A wire feeder rides behind a robot's elbow on a rail. This bracket joins the rail to the elbow casting. Origin on the elbow's axis; x forward, y left, z up.

1. Casting: a level pad at z = 78 with four M6 threads at x = -38, 44 and y = -50, -24.
2. Rail: an upright steel flange, its right face at y = 47, with two M8 bolts along y at x = -144 and -92, z = 57. They are fitted from the left, with nuts on the right.
3. Load: feeder, rail and leads, about 12 kg, centred near x = -182. Allow three times their weight for hard moves, or 350 N.
4. The feeder comes off as a unit for service; the bracket stays.
5. Welding spatter and dust. 3,000 a year.

A level pad and an upright flange call for an angle, so I bend one from 8 mm S235. The plate lies on the pad and runs back to x = -160. There its left edge turns down into an 84 mm wide tab, against which the rail is bolted.

The worst section is at the rear screws. The load's lever is 182 - 38 = 144 mm, so the moment is 350 × 0.144 = 50 N m. The plate is 66 mm wide there and loses two 6.6 mm holes. Over 52.8 × 8² / 6 = 563 mm³ that makes about 90 MPa, well under the 235 MPa yield.

The inside bend radius is 10 mm. The two 9 mm rail holes end only 6.5 mm from the bend and would be pulled oval if cut in the flat, so they are drilled after bending. The M6 holes are laser-cut. Powder coating protects the finished bracket.

The part in CadQuery (millimetres):

```python
"""Feeder foot."""

import math
import cadquery as cq


def grid_of(us, vs):
    return [(u, v) for u in us for v in vs]


CLEAR = {3: 3.4, 4: 4.5, 5: 5.5, 6: 6.6, 8: 9, 10: 11, 16: 18}
FEEDER_PAD_Z = 78
FEEDER_PAD_HOLES = grid_of((-38, 44), (-50, -24))
BRACKET_T = 8
RAIL_T = 5
RAIL_Y = 52
RAIL_BOLTS = grid_of((-144, -92), (57,))


def bend_r(thickness):
    return thickness if thickness < 6 else 1.25 * thickness


BRACKET_R, TAB_Y = bend_r(BRACKET_T), RAIL_Y - RAIL_T - BRACKET_T
FOOT_BEND = (TAB_Y - BRACKET_R, FEEDER_PAD_Z - BRACKET_R)
TAB_X = (-160, -76)
TAB_Z = 44


def on_bend(r, angle):
    """A point of the bend's section, (y, z)."""
    a = math.radians(angle)
    return FOOT_BEND[0] + r * math.cos(a), FOOT_BEND[1] + r * math.sin(a)


foot = (
    cq.Workplane("XY", origin=(0, 0, FEEDER_PAD_Z))
    .polyline([(TAB_X[0], -63), (55, -63), (55, 3), (-40, 3), (TAB_X[1], 24), (TAB_X[1], FOOT_BEND[0]), (TAB_X[0], FOOT_BEND[0])])
    .close()
    .pushPoints(FEEDER_PAD_HOLES)
    .circle(CLEAR[6] / 2)
    .extrude(BRACKET_T)
)
foot = foot.edges("|Z and (>X or <Y)").fillet(5)
for corner, radius in [((-40, 3), 20), ((TAB_X[1], 24), 6)]:
    middle = (*corner, FEEDER_PAD_Z + BRACKET_T / 2)
    foot = foot.edges("|Z").edges(cq.selectors.NearestToPointSelector(middle)).fillet(radius)

outer_r = BRACKET_R + BRACKET_T
tab = (
    cq.Workplane("YZ", origin=(TAB_X[0], 0, 0))
    .moveTo(*on_bend(BRACKET_R, 90))
    .threePointArc(on_bend(BRACKET_R, 45), on_bend(BRACKET_R, 0))
    .lineTo(TAB_Y, TAB_Z)
    .lineTo(TAB_Y + BRACKET_T, TAB_Z)
    .lineTo(*on_bend(outer_r, 0))
    .threePointArc(on_bend(outer_r, 45), on_bend(outer_r, 90))
    .close()
    .extrude(TAB_X[1] - TAB_X[0])
    .edges("|Y and <Z")
    .fillet(6)
)
tab_holes = (
    cq.Workplane("XZ", origin=(0, TAB_Y + BRACKET_T, 0))
    .pushPoints(RAIL_BOLTS)
    .circle(CLEAR[8] / 2)
    .extrude(BRACKET_T)
)

result = foot.union(tab).cut(tab_holes)
```
